Below a hopper's glass sight tube sits a thin spun pot, 150 mm across with a 1.2 mm stainless wall. Its open top needs a flange that the glass can be clamped on. All neighbours share one axis. The glass is 140 mm outside and 130 inside, and stands in a silicone gasket of 159.8 mm outside and 128 mm inside diameter. Four M6 screws on a 166 mm circle run past the gasket up to threads in the hopper above; their 10 mm heads pull from below. A hand on the hopper pushes with 200 N, 300 mm above the flange. Plastic pellets fall through and must not lodge. 30 a year.

The pot's wall is far too thin to clamp against, so it gets a flat ring of 6.35 mm 304, TIG-welded on and polished with it.

The bore matches the gasket's 128 mm. Beneath it the pot opens out to almost 148 mm, so pellets drop clear and find no ledge inside the pot.

Outside, 186 mm leaves 6.7 mm of metal beyond the 6.6 mm screw holes. The 166 mm circle puts the screw heads 3 mm outside the pot's wall, within reach of a key from below, while the shanks pass just outside the gasket.

A 200 N push makes 60 N m. Over screws 117 mm apart that adds about 250 N to each of two, which the ring hardly feels.

Everything is flat with plain holes, so one laser cut makes it.

CAD program (CadQuery, mm):

```python
"""Pot ring."""

import cadquery as cq

T6 = 6.35
CLEAR = {3: 3.4, 4: 4.5, 5: 5.5, 6: 6.6, 8: 9, 10: 11, 12: 13.5, 20: 22}
RING_D, RING_BORE, RING_SCREWS = 186, 128, 166

bore = RING_BORE
screw_hole = CLEAR[6]

result = (
    cq.Workplane("XY")
    .circle(RING_D / 2)
    .circle(bore / 2)
    .extrude(T6)
    .faces(">Z")
    .workplane(origin=(0, 0, T6))
    .polarArray(RING_SCREWS / 2, 45, 360, 4)
    .hole(screw_hole)
)
```
